The hub joins a hand lever to the stem of a coolant valve and limits its swing to 90°. Distances are from the ball's centre, along the stem.

- Stem: 12 mm round with two flats 9 mm apart, one facing the lever, from 38 to 50 mm, with an M5 thread in its end.
- Valve body: flat 38 mm face at 38 mm. Two 6 mm pins stand 4 mm out of it, opposite each other on a 13 mm radius, 45° from the shut lever.
- Lever: round, with an 11.55 mm knurled shank starting 7 mm from the stem's axis. Its axis crosses the stem's at 46 mm and slopes 6° away from the body.
- Someone may push the lever's tip sideways with 200 N, 145 mm out. At the ends of the swing this must not twist the stem.
- Indoors, wiped clean, occasional drips.
- 3,000 a year.

The stops belong in the hub, so that a shove at either end goes straight into the body's pins. The underside has two curved tracks, 6.5 mm wide and 4.5 mm deep, whose ends meet both pins after 90°. With 200 N at 145 mm each pin takes 29 N·m / (2 × 13 mm) = 1.1 kN, and because the two are opposite they put no side load on the stem.

The hub is 38 mm across, like the body's face, and starts 0.3 mm clear of it. Its 9.1 × 12.05 mm socket ends at 50 mm, so an M5 screw clamps its floor onto the stem's end and keeps that gap. The screw's head is sunk.

The lever's hole is 11.5 mm, a press fit with 0.05 mm interference, reamed on an angle plate for the 6° slope.

I turn it from 304 bar. Socket and tracks are milled in one set-up, with rounded inside corners for the cutter.

CAD program (FreeCAD, mm):

```python
"""Hub."""

from math import cos, degrees, radians, sin

import FreeCAD as App
import Part
from FreeCAD import Vector

STEM_TOP = 50
M5_CLEAR = 5.5
HUB_D, HUB_FACE, HUB_TOP, SWING = 38, 38.3, 60, 90
SOCKET_W, SOCKET_L, SOCKET_R, HEAD_ROOM_D, HEAD_SEAT = 9.1, 12.05, 2.25, 10, 54.5
PIN_D = 6
PIN_R = 13
TRACK_W = 6.5
TRACK_DEPTH = 4.5
LEVER_AT = 46
LEVER_DROOP = 6
SHANK_HOLE = 11.5
SHANK_FROM = 7
TRACK_ANGLES = (90, 270)
LEVER_PLACE = App.Placement(Vector(0, 0, LEVER_AT), App.Rotation(Vector(0, 1, 0), LEVER_DROOP - 90))
TRACK_HALF = SWING / 2 - degrees((TRACK_W - PIN_D) / 2 / PIN_R)  # its ends meet the pin after a quarter turn

hub = Part.makeCylinder(HUB_D / 2, HUB_TOP - HUB_FACE, Vector(0, 0, HUB_FACE))
hub = hub.makeChamfer(2, [e for e in hub.Edges if e.BoundBox.ZMin > HUB_TOP - 0.1])

socket = Part.makeBox(
    SOCKET_W, SOCKET_L, STEM_TOP - HUB_FACE, Vector(-SOCKET_W / 2, -SOCKET_L / 2, HUB_FACE)
)
socket = socket.makeFillet(SOCKET_R, [e for e in socket.Edges if e.BoundBox.ZLength > 1])
hub = hub.cut(socket)

inner, outer = PIN_R - TRACK_W / 2, PIN_R + TRACK_W / 2
c, s = cos(radians(TRACK_HALF)), sin(radians(TRACK_HALF))
tip_x, tip_y = PIN_R * c - TRACK_W / 2 * s, PIN_R * s + TRACK_W / 2 * c
outer_start, outer_end = Vector(outer * c, -outer * s, HUB_FACE), Vector(outer * c, outer * s, HUB_FACE)
inner_start, inner_end = Vector(inner * c, inner * s, HUB_FACE), Vector(inner * c, -inner * s, HUB_FACE)
outline = Part.Wire([
    Part.Arc(outer_start, Vector(outer, 0, HUB_FACE), outer_end).toShape(),
    Part.Arc(outer_end, Vector(tip_x, tip_y, HUB_FACE), inner_start).toShape(),
    Part.Arc(inner_start, Vector(inner, 0, HUB_FACE), inner_end).toShape(),
    Part.Arc(inner_end, Vector(tip_x, -tip_y, HUB_FACE), outer_start).toShape(),
])
track = Part.Face(outline).extrude(Vector(0, 0, TRACK_DEPTH))
for angle in TRACK_ANGLES:
    hub = hub.cut(track.rotated(Vector(0, 0, 0), Vector(0, 0, 1), angle))

hub = hub.cut(Part.makeCylinder(M5_CLEAR / 2, HUB_TOP - HUB_FACE, Vector(0, 0, HUB_FACE)))
hub = hub.cut(Part.makeCylinder(HEAD_ROOM_D / 2, HUB_TOP - HEAD_SEAT, Vector(0, 0, HEAD_SEAT)))

shank = Part.makeCylinder(
    SHANK_HOLE / 2,
    HUB_D,
    LEVER_PLACE.multVec(Vector(0, 0, SHANK_FROM)),
    LEVER_PLACE.Rotation.multVec(Vector(0, 0, 1)),
)
hub = hub.cut(shank)

result = hub.removeSplitter()
Part.show(result)
```
